Design the rear bearing plate at the foot of a pallet turner's mast. Datum: shaft axis, on the plate's inner face.

- Bearing: 62 x 17 mm, flush with the inner face, about 5 kN radial. It must float along the axis.
- Shaft end: a 30 mm cap reaches 24 behind the datum face.
- Rocker pin: 20 mm, 60 above the axis; about 4.5 kN, shared with a matching front plate.
- Mast: 40 wide, its foot 116 above the axis, its back face 5 behind the datum face.
- Handle's lower stop bracket: 30 wide, welded to the mast's back, its underside 139 above the axis.
- Rod clevis: passes up one side, its flank down to 41 from the centre plane and 3 behind the datum face, from 17 below the axis upward.
- Two stop blocks, 16 x 12, sit on the inner face 31 to each side and 31 below; 3.5 kN each.
- Floor: 44 below the axis.
- Keep it light. 40 a year.

A 20 mm S355 plate takes the 17 mm bearing inside its own thickness. It is laser-cut, then milled. The bearing seat and pin hole are finished through the front plate after welding, because welding would spoil their alignment.

The seat is 62.02 mm wide and 17.8 deep, which leaves the bearing 0.8 mm to float. Behind it a 2.2 mm lip with a 31 mm opening passes the cap.

The plate is 82 mm wide, 10 mm beyond the seat on each side, and ends 39 below the axis, clear of the floor. Above the shoulder it tapers to 36 at its top edge, which the stop bracket covers. For about 20 mm above the mast's foot it is still wider than the 40 mm mast, so that a weld can lie in the corner along each side of the mast. A 5 mm rebate takes the mast's back.

On the clevis's side a lane 3.5 mm wide and 5 deep leaves 2 mm behind its flank. Pockets 12 mm deep beside a 34 mm rib save about 0.3 kg.

CAD program (build123d, mm):

```python
"""Rear cheek."""

from build123d import *

Z = (0, 0, 1)
ON = (Align.CENTER, Align.CENTER, Align.MIN)
UNDER = (Align.CENTER, Align.CENTER, Align.MAX)
SIDES = (-1, 1)
LEAD_IN = 0.5
MAST = (50, 40, 2.5)  # deep, wide, wall
MAST_FOOT = 160
MAST_BACK, MAST_SIDE = MAST[0] / 2, MAST[1] / 2
TURN_Z = 44
MODULE, PINION_TEETH, GEAR_TEETH = 2.5, 16, 32
CENTRES = MODULE * (PINION_TEETH + GEAR_TEETH) / 2
PIN_SEAT = 20  # H7
CHEEK_T = 20
REAR_CHEEK_X = 20
REAR_CHEEK = (82, -39, 110, 139)
REBATE_V = MAST_FOOT - TURN_Z
CHEEK_RIB, RELIEF_W, RELIEF_V = 34, 36, 41  # the inner faces are milled away on each side of a rib
REAR_RELIEF = (106, 12)
REAR_REBATE = MAST_BACK - REAR_CHEEK_X
LANE_Y, LANE_V, LANE_W = -47.5, -11, 20  # a lane in the rear cheek's inner face lets the rod's clevis by, wherever the stop screws are set: middle, lower centre, width
REAR_WINDOW = 31
REAR_POCKET = 17.8
REAR_SEAT = 62.02


def seat(d, *mouths):
    """The room of a through bore about z with a lead-in at each mouth (z, way out)."""
    with BuildPart() as bore:
        Cylinder(d / 2, 4 * CHEEK_T)
        with Locations(*[Plane((0, 0, z), z_dir=way) for z, way in mouths]):
            Cone(d / 2, d / 2 + LEAD_IN, LEAD_IN, align=UNDER)
    return bore.part


def outline(corners, radius):
    with BuildSketch() as shape:
        with BuildLine():
            FilletPolyline(*corners, radius=radius, close=True)
        make_face()
    return shape.sketch


def cheek_outline(size):
    wide, bottom, shoulder, top = size
    right = [(wide / 2, bottom), (wide / 2, shoulder), (MAST_SIDE - 2, top)]
    return outline(right + [(-u, v) for u, v in reversed(right)], 4)


def cheek_reliefs(top):
    """One each side of the rib, running out past the cheek's edge."""
    with BuildSketch() as reliefs:
        with Locations(*[(side * (CHEEK_RIB + RELIEF_W) / 2, RELIEF_V) for side in SIDES]):
            RectangleRounded(RELIEF_W, top - RELIEF_V, 7, align=(Align.CENTER, Align.MIN))
    return reliefs.sketch


with BuildPart() as cheek:
    extrude(cheek_outline(REAR_CHEEK), amount=CHEEK_T)
    with Locations((0, REBATE_V, 0)):
        Box(REAR_CHEEK[0], REAR_CHEEK[3], REAR_REBATE, align=(Align.CENTER, Align.MIN, Align.MIN), mode=Mode.SUBTRACT)
    with BuildSketch():
        SlotCenterPoint((LANE_Y, REBATE_V), (LANE_Y, LANE_V), LANE_W)
    extrude(amount=REAR_REBATE, mode=Mode.SUBTRACT)
    extrude(cheek_reliefs(REAR_RELIEF[0]), amount=REAR_RELIEF[1], mode=Mode.SUBTRACT)
    Cylinder(REAR_SEAT / 2, REAR_POCKET, align=ON, mode=Mode.SUBTRACT)  # the outer ring floats in it, so that only the front bearing locates the shaft
    chamfer(cheek.edges().filter_by(GeomType.CIRCLE).group_by(Axis.Z)[0].sort_by(SortBy.RADIUS)[-1], LEAD_IN)
    Hole(REAR_WINDOW / 2)
    with Locations((0, CENTRES)):
        add(seat(PIN_SEAT, (CHEEK_T, Z)), mode=Mode.SUBTRACT)

result = cheek.part
```
